A curved steel tape slides out of a small housing at 100 mm/s. This part guides it from above at the exit; another guide carries it from below. Two a year, run dry.

Datum: the lowest line of the tape's underside, at its middle; x across, z up.
- Tape: 0.3 mm thick, hollow side up, underside radius 15, 17.8 mm over its edges. It must not be scratched or clamped.
- The lower guide ends level at z 3.6.
- A mounting plate stands at x −12.5. Two 2 mm dowels project 5 mm from it at z 7.5 and 19.5, 3.25 mm behind the housing's front wall.
- Two M2.5 screws come through that wall at x ±5.5, z 15.5.
- A lever's hub turns 7 mm behind the wall.
- The tape rests on the lower guide and touches this part only when the tip is pushed up. It is also threaded in from behind.

The tape's coating slides on this face, so I mill it from acetal, which runs dry and is kinder to the film than a printed surface with layer lines.

Its underside bulges into the tape's hollow with a radius of 14.45 mm. The tape's upper face has 14.7, which leaves 0.25 mm, so the tape isn't clamped. To each side of the bulge the block sits level on the lower guide at 3.6 mm.

It is 6.5 mm thick, 0.5 less than the room in front of the lever. The rear edges are chamfered by 0.6 mm to lead the tape in. The bulge's front edge is rounded to a radius of 0.5 mm, since that is where the tape bears when the tip is pushed up: a sharp edge would scrape the film.

Position comes from the two dowels, in holes 7 mm deep and 0.03 mm tight. The M2.5 threads only draw block and wall together.

The part in build123d (millimetres):

```python
"""Upper jaw.

Drawn from the brief's datum, but with y up and z forward, from the jaw's rear face (z = 0) to the housing's front wall.
BLADE_X and BLADE_Z are that datum's place in the housing; DRIVE_X and the ZS are housing places too.
"""

from build123d import *

MOUTH_W = 23
GUIDE_PITCH, GUIDE_SCREW_ZS = 11, (23, 62)
BLADE_X, BLADE_Z = 8.5, 46.5  # the lowest line of its underside
BLADE_T = 0.3
BLADE_R = 15
DRIVE_X = -4
JAW_T = 6.5
JAW_OVER = 0.25
JAW_JOINT = 3.6
JAW_RIM = 7
JAW_FLARE = 0.6
JAW_ROUND = 0.5
JAW_PIN_D = 2
JAW_PIN_TIGHT = 0.03
JAW_PIN_DEEP = 7
LOWER_PIN_ZS = (19, 44)
UPPER_PIN_ZS = (54, 66)
FACING = {"+x": (0, 90, 0), "-x": (0, -90, 0), "+y": (-90, 0, 0), "-y": (90, 0, 0), "+z": (0, 0, 0), "-z": (180, 0, 0)}


def facing(way, x, y, z):
    """A place whose z points that way."""
    return Location((x, y, z), FACING[way])


def rounded_outline(corners):
    """A face through (x, y, corner radius), counter-clockwise."""
    with BuildSketch(mode=Mode.PRIVATE) as outline:
        Polygon(*[c[:2] for c in corners], align=None)
        for x, y, radius in corners:
            if radius:
                fillet(outline.vertices().sort_by_distance((x, y, 0))[0], radius)
    return outline.sketch


JAW_SEAT = DRIVE_X - BLADE_X
UPPER_JAW_END = GUIDE_SCREW_ZS[1] + JAW_RIM - BLADE_Z
UPPER_JAW_R = BLADE_R - BLADE_T - JAW_OVER
LOWER_JAW_HOLES, UPPER_JAW_HOLES = ([(side * GUIDE_PITCH / 2, z - BLADE_Z) for side in (-1, 1)] for z in GUIDE_SCREW_ZS)
LOWER_JAW_PINS, UPPER_JAW_PINS = ([facing("-x", JAW_SEAT, z - BLADE_Z, JAW_T / 2) for z in zs] for zs in (LOWER_PIN_ZS, UPPER_PIN_ZS))


def jaw(outline, holes, pins):
    """Its rear edges are chamfered, to lead the blade in."""
    with BuildPart() as block:
        extrude(outline, amount=JAW_T)
        chamfer(block.edges().group_by(Axis.Z)[0], JAW_FLARE)
        with Locations(*holes):  # M2.5
            Hole(2.5 / 2)
        with Locations(*pins):
            Hole((JAW_PIN_D - JAW_PIN_TIGHT) / 2, JAW_PIN_DEEP)
    return block.part


with BuildSketch() as outline:
    with Locations((0, BLADE_R)):
        Circle(UPPER_JAW_R)
    Rectangle(MOUTH_W, 2 * JAW_JOINT, mode=Mode.INTERSECT)
    add(rounded_outline([(JAW_SEAT, JAW_JOINT, 0), (MOUTH_W / 2, JAW_JOINT, 0), (MOUTH_W / 2, UPPER_JAW_END, 2), (JAW_SEAT, UPPER_JAW_END, 2)]))

sharp = jaw(outline.sketch, UPPER_JAW_HOLES, UPPER_JAW_PINS)
with BuildPart() as rounded:  # the blade bears on the bulge's front edge when its tip is pushed up
    add(sharp)
    fillet(rounded.edges().group_by(Axis.Z)[-1].sort_by(Axis.Y)[0], JAW_ROUND)

result = rounded.part
```
